A fixed stub that carries a driven wheel of a pool cleaner.
- Datum: the wheel's axis at the middle of its tyre; distances in mm, "in" toward the frame.
- Bearings: two, 15 × 28 × 7, from 13 in to 6 out. Inner rings stand still and are 19.3 outside.
- Wheel hub: Ø33, its end 13.5 in. Sand must be kept from this end.
- Retainer: a 2.5 thick washer under a 3/8-16 screw, 25.4 long.
- Frame seat: 25.5 to 51.5 in, 12.96 wide at axis height, flanks leaning 1° inward going down, floor 7 below the axis. A Ø4 pin, 3 high, stands on the floor 37.75 in.
- Clamp plate: 7 above the axis, with 10-32 screws 31 and 44.5 in, passing through.
- Loads: 100 N upward at the datum; or 40 N along the axis at the tread, 91 out from it.
- Flooded, chlorinated, sandy. 60,000 a year.

The sideways lift governs: 40 × 91 = 3.6 N m, from the journal to the nearer frame screw. At that screw's hole the modulus is (13 − 5.4) × 14²/6 = 248 mm³, so the stress is about 15 MPa. Acetal carries that and does not rust, so the whole axle is one injection moulding. Pool chlorine does attack acetal slowly; a stress at a quarter of its strength, about 60 MPa, leaves room for that.

The mould parts through the axis. Two flats, 14.4 mm apart, keep the parting line off the bearings' bores. An 18.5 mm collar bears on the inner ring only. Behind it a 32 mm guard stands 1 mm from the hub's end. It stops coarse grit, but sand finer than 1 mm would still get through to the bearing, so the guard alone does not meet the brief. A polyester felt ring, 19 × 32 × 1.5 mm, therefore goes round the collar before the wheel is slid on; squeezed between guard and hub, it closes the gap, even at the 1.3 mm that the wheel's end play allows. It rubs on the turning hub and wears, so it is renewed with the bearings.

The foot is 13 × 14 mm and drafted 1° from its middle, so the screws wedge it into the seat without play. Pockets above and below keep its walls even, and the lower one drops over the pin. The journal ends 0.3 mm beyond the outer bearing, so tightening the screw cannot clamp the bearings. The screw hole is cored, then tapped.

The model, in CadQuery:

```python
"""Guarded axle."""

import cadquery as cq

DRAFT = 1
WALL = 3
INNER_BEARING_Z = -13
JOURNAL_D, JOURNAL_FLAT, JOURNAL_END, COLLAR_D, GUARD_D = 14.88, 14.4, 6.3, 18.5, 32  # a sliding seat for the standing rings; the mould parts on its two flats
WHEEL_THREAD, WHEEL_PITCH, WHEEL_THREAD_DEPTH, WHEEL_HOLE_DEPTH, LEAD_IN, TAP_RUN_OUT = 9.525, 25.4 / 16, 26, 32.5, 3, 3  # 3/8-16 UNC
FOOT_W, FOOT_H, FOOT_FROM, FOOT_TO, FOOT_HOLES = 13, 14, 16, 51, (31, 44.5)  # from the middle of the tyre inward
CLEAR_10 = 5.4


def round_feature(points):
    """A round piece about the axle, from (radius, height) corners; heights run outward, toward -y."""
    return (
        cq.Workplane("XY")
        .polyline([(r, -h) for r, h in points])
        .close()
        .revolve(360, (0, 0, 0), (0, 1, 0))
    )


def journal(start):
    """Corners of an axle's journal, from the collar at start to its end; heights run outward from the middle of the tyre."""
    end = start + JOURNAL_END - INNER_BEARING_Z
    return [(COLLAR_D / 2, start), (JOURNAL_D / 2, start), (JOURNAL_D / 2, end - 0.6), (JOURNAL_D / 2 - 0.5, end), (0, end)]


def journal_flats(start):
    """What is left off both sides of a journal that begins at start."""
    length = JOURNAL_END - INNER_BEARING_Z
    x, y = JOURNAL_FLAT / 2 + 0.5, -(start + length / 2)
    return cq.Workplane("XY").pushPoints([(x, y), (-x, y)]).box(1, length, 6)


def screw_hole(end):
    """Corners of the tapped hole for a wheel screw in a journal that ends at end."""
    core, floor, bottom = (WHEEL_THREAD - WHEEL_PITCH) / 2, end - WHEEL_THREAD_DEPTH, end - WHEEL_HOLE_DEPTH
    return [
        (0, bottom),
        (core - 0.35, bottom),
        (core - 0.3, floor - TAP_RUN_OUT - 0.2),
        (core, floor - TAP_RUN_OUT),
        (core, floor),
        (WHEEL_THREAD / 2, floor),
        (WHEEL_THREAD / 2, end - LEAD_IN),
        (WHEEL_THREAD / 2 + 0.2, end - LEAD_IN),
        (WHEEL_THREAD / 2 + 0.3, end),
        (0, end),
    ]


back = -FOOT_FROM - 1
# a bought felt ring, 19 x 32 x 1.5, goes round the collar and fills the gap between guard and hub
flange = [(0, back), (GUARD_D / 2, back + 0.4), (GUARD_D / 2, INNER_BEARING_Z - 1.5), (COLLAR_D / 2, INNER_BEARING_Z - 1.2)]
axle = round_feature(flange + journal(INNER_BEARING_Z)).cut(journal_flats(INNER_BEARING_Z))

foot = (
    cq.Workplane("XY", origin=(0, (FOOT_FROM + FOOT_TO) / 2, 0))
    .rect(FOOT_W, FOOT_TO - FOOT_FROM)
    .extrude(FOOT_H / 2, taper=DRAFT)
)
axle = axle.union(foot).union(foot.mirror("XY"))

# pockets keep its walls even; the lower one takes the frame's pin
pocket_outline = (
    cq.Sketch()
    .rect(FOOT_W - 2 * WALL, FOOT_HOLES[1] - FOOT_HOLES[0] - CLEAR_10 - 4)
    .vertices()
    .fillet(1)
)
pocket = (
    cq.Workplane("XY", origin=(0, sum(FOOT_HOLES) / 2, -FOOT_H / 2))
    .placeSketch(pocket_outline)
    .extrude((FOOT_H - WALL) / 2, taper=DRAFT)
)
axle = axle.cut(pocket).cut(pocket.mirror("XY"))

holes = (
    cq.Workplane("XY")
    .pushPoints([(0, y) for y in FOOT_HOLES])
    .circle(CLEAR_10 / 2)
    .extrude(FOOT_H, both=True)
)
axle = axle.cut(holes).cut(round_feature(screw_hole(JOURNAL_END)))

result = axle
```
